Behind a robot's base, a flat steel plate 6 mm thick carries the cable connectors and closes an opening of 206 x 126 mm with 12 mm corners. The plate lies metal to metal on the casting, held by screws outside the seal. Round the opening the casting has a rebate of 222 x 142 mm with 20 mm corners, 4 mm deep and left as cast. Flour and cement dust must stay out, at 0 to 40 °C. The plate comes off now and then for service, and the seal should come away with it. 200 a year.

An as-cast rebate is uneven, so the seal must be soft and have plenty of squeeze. Closed-cell foam 6 mm thick is pressed to 4 mm, a third of its height, which takes up the casting's scatter without bowing the plate between its screws. The plate still lands on metal, so the foam cannot be crushed further.

The frame is 221 x 141 mm outside, 0.5 mm clear of the rebate all round, and its inside matches the opening. That leaves a band 7.5 mm wide. The foam is self-adhesive and sticks to the plate, so both come off together. It is cut in one piece, with no joint for dust to find; the laser needs no die for 200 a year.

The part in CadQuery (millimetres):

```python
"""Plate gasket, drawn at its free thickness."""

import cadquery as cq

PANEL_OPENING = (206, 126)
PANEL_REBATE = (222, 142, 20)
PANEL_FOAM = 6


def plate_gasket(thick):
    long, wide, r = PANEL_REBATE
    opening = (
        cq.Workplane("XY")
        .rect(*PANEL_OPENING)
        .extrude(thick)
        .edges("|Z")
        .fillet(12)
    )
    return (
        cq.Workplane("XY")
        .rect(long - 1, wide - 1)
        .extrude(thick)
        .edges("|Z")
        .fillet(r)
        .cut(opening)
    )


result = plate_gasket(PANEL_FOAM)
```
